- One board of a six-board outdoor shelf for food and tools. There are 40,000 a year of this one.
- Datum: the shelf's centre line on the boards' underside; x runs outward, y to the right, seen from the shelf's outer end.
- It rests on two steel bars, 25 mm wide, centred at x 75 and x 273. A 4 mm wood screw comes up through each bar at y -99 and stands 14 mm above it.
- The neighbouring boards' edges lie at y -63.5 and y -134.5.
- The shelf's ends are two smooth bows that run on across all the boards. The outer passes through (351.5, 0) and (335, ±146), the inner through (36, 0) and (18, ±143).
- Load: 50 N anywhere on the board.
- It gets wet, dries in the sun and is touched by bare hands.

Rain and sun will make this board swell and shrink, so it needs room at both sides and fixings that let it move. I use oiled acacia, routed from a planed board with the grain along x.

It is 61 mm wide, which leaves 5 mm to each neighbour; 3% of swelling takes 1.8 mm. Both screws lie on the board's middle line, so it can grow to either side without pulling on them.

At 18 mm thick, 50 N on the outer end, 75 mm past the screw, gives 3.75 N·m and little more than 1 MPa. The thickness is there for the screws: pilot holes 2.8 mm across and 14.5 mm deep take the 14 mm of thread and leave 3.5 mm of wood above. They lie well in from the ends, where the wood would split.

The ends follow the two bows. Corners are rounded to 3 mm and edges to 2 mm for the hands.

The model, in FreeCAD:

```python
"""Left middle slat."""

import FreeCAD as App
import Part
from FreeCAD import Vector

BARS = (75, 273)
SLAT_W, SLAT_GAP, SLAT_T, SLAT_CORNER, SLAT_EDGE = 61, 5, 18, 3, 2
SHELF_OUT, SHELF_IN = 351.5, 36
SHELF_SIDE = [(335, 146), (18, 143)]
SCREWS_Y = [(SLAT_W + SLAT_GAP) / 2, 1.5 * (SLAT_W + SLAT_GAP), 150]
PILOT_D = 2.8
PILOT_DEPTH = 14.5

# Row 0 lies next to the shelf's middle; hand -1 is left, seen from the shelf's outer end.
row = 1
hand = -1

near = SLAT_GAP / 2 + row * (SLAT_W + SLAT_GAP)
(out_x, out_y), (in_x, in_y) = SHELF_SIDE

outline = Part.Wire([
    Part.Arc(Vector(in_x, -in_y, 0), Vector(SHELF_IN, 0, 0), Vector(in_x, in_y, 0)).toShape(),
    Part.LineSegment(Vector(in_x, in_y, 0), Vector(out_x, out_y, 0)).toShape(),
    Part.Arc(Vector(out_x, out_y, 0), Vector(SHELF_OUT, 0, 0), Vector(out_x, -out_y, 0)).toShape(),
    Part.LineSegment(Vector(out_x, -out_y, 0), Vector(in_x, -in_y, 0)).toShape(),
])
shelf = Part.Face(outline).extrude(Vector(0, 0, SLAT_T))

strip_y = hand * (near + SLAT_W / 2) - SLAT_W / 2
strip = Part.makeBox(SHELF_OUT, SLAT_W, SLAT_T, Vector(0, strip_y, 0))

pilots = [
    Part.makeCylinder(PILOT_D / 2, PILOT_DEPTH, Vector(x, hand * SCREWS_Y[row], 0))
    for x in BARS
]

slat = shelf.common(strip).Solids[0]
upright = [e for e in slat.Edges if e.BoundBox.ZLength > SLAT_T / 2]
slat = slat.makeFillet(SLAT_CORNER, upright)
rims = [e for e in slat.Edges if e.BoundBox.ZLength < SLAT_T / 2]
slat = slat.makeFillet(SLAT_EDGE, rims)

result = slat.cut(pilots)
Part.show(result)
```
